To open an analyzer's hinged cover, staff hook their fingers into its front right corner, where the front skin and the side wall, both 2 mm aluminium at right angles, each have a crescent cut out, 290 mm long and 16 mm deep in the middle. The next cover's side wall stands 2 mm to the right of this one and reaches about 13 mm further forward, so the fingers come in from the front. This part closes the hole behind both crescents with a smooth surface and gives the fingers something to pull with about 25 N. A screen's opening begins 47 mm in from the corner, the outside is painted to match the cover and wiped with detergent, and one is needed for each of 40 machines a year.

The shape joins two crescents with one long curve and hides a pocket behind the skin. A mould would need a slide for that undercut and wouldn't pay at forty a year. Sintered PA12 needs neither tool nor draft.

A bar of 22 x 22 x 300 mm fills the corner from inside and overlaps the crescents' ends by 5 mm. A cylinder of about 930 mm radius, laid at 45 degrees, cuts it back so that its surface meets both crescents.

In the middle a pocket 80 mm long reaches 15 mm behind the skin's edge; the wall round it ends 34 mm from the corner, clear of the screen. The wall between fingers and skin is 2 mm. Alone, it would bend with 25 x 15 / (80 x 2² / 6) = 7 MPa, and the skin to which it is glued backs it.

The cylinder alone would leave both long edges of the pocket's mouth sharp, at 45 degrees, and the fingers pull on one of them. Both are therefore rounded to a radius of 1 mm.

The model, in FreeCAD:

```python
"""Finger scoop."""

import math

import FreeCAD as App
import Part
from FreeCAD import Vector

COVER_T = 2
SCOOP_L = 290
SCOOP_W = 16
SCOOP_BAR = 22
POCKET = (15, 80, 18)  # for the fingers: its reach behind the skin's edge, its length, and how far its floor lies behind the skin's inside
MOUTH_R = 1  # on the long edges of the pocket's mouth


def about(middle, size):
    return middle - size / 2, middle + size / 2


def block(xs, ys, zs):
    size = [abs(b - a) for a, b in (xs, ys, zs)]
    return Part.makeBox(*size, Vector(min(xs), min(ys), min(zs)))


def make_finger_scoop():
    """Fills the corner behind both crescents; in its middle the fingers hook behind the skin."""
    deep = (SCOOP_W - COVER_T) / math.sqrt(2)
    chord = SCOOP_L * math.sqrt(1 - COVER_T / SCOOP_W)
    radius = (chord**2 / 4 + deep**2) / (2 * deep)

    bar = block((-COVER_T - SCOOP_BAR, -COVER_T), about(0, SCOOP_L + 10), (-COVER_T - SCOOP_BAR, -COVER_T))
    housing = block((-SCOOP_W - POCKET[0] - 3, -COVER_T), about(0, POCKET[1] + 6), (-COVER_T - SCOOP_BAR, -COVER_T))
    scoop = bar.fuse(housing).removeSplitter()

    pocket = block((-SCOOP_W - POCKET[0], -2 * COVER_T), about(0, POCKET[1]), (-COVER_T - POCKET[2], -2 * COVER_T))
    pocket = pocket.makeFillet(3, [e for e in pocket.Edges if abs(e.BoundBox.YLength - POCKET[1]) < 0.01])
    scoop = scoop.cut(pocket)

    cylinder = Part.makeCylinder(radius, 3 * SCOOP_BAR, Vector(radius - deep, 0, -1.5 * SCOOP_BAR))
    cylinder.rotate(Vector(0, 0, 0), Vector(0, 1, 0), -45)
    cylinder.translate(Vector(-COVER_T, 0, -COVER_T))
    scoop = scoop.cut(cylinder)

    for x, z in ((COVER_T - SCOOP_W, -2 * COVER_T), (-2 * COVER_T, COVER_T - SCOOP_W)):  # the fingers pull on the first of these edges
        middle = Part.Vertex(x, 0, z)
        edge = min(scoop.Edges, key=lambda e: e.distToShape(middle)[0])
        scoop = scoop.makeFillet(MOUTH_R, [edge])
    return scoop


result = make_finger_scoop()
Part.show(result)
```
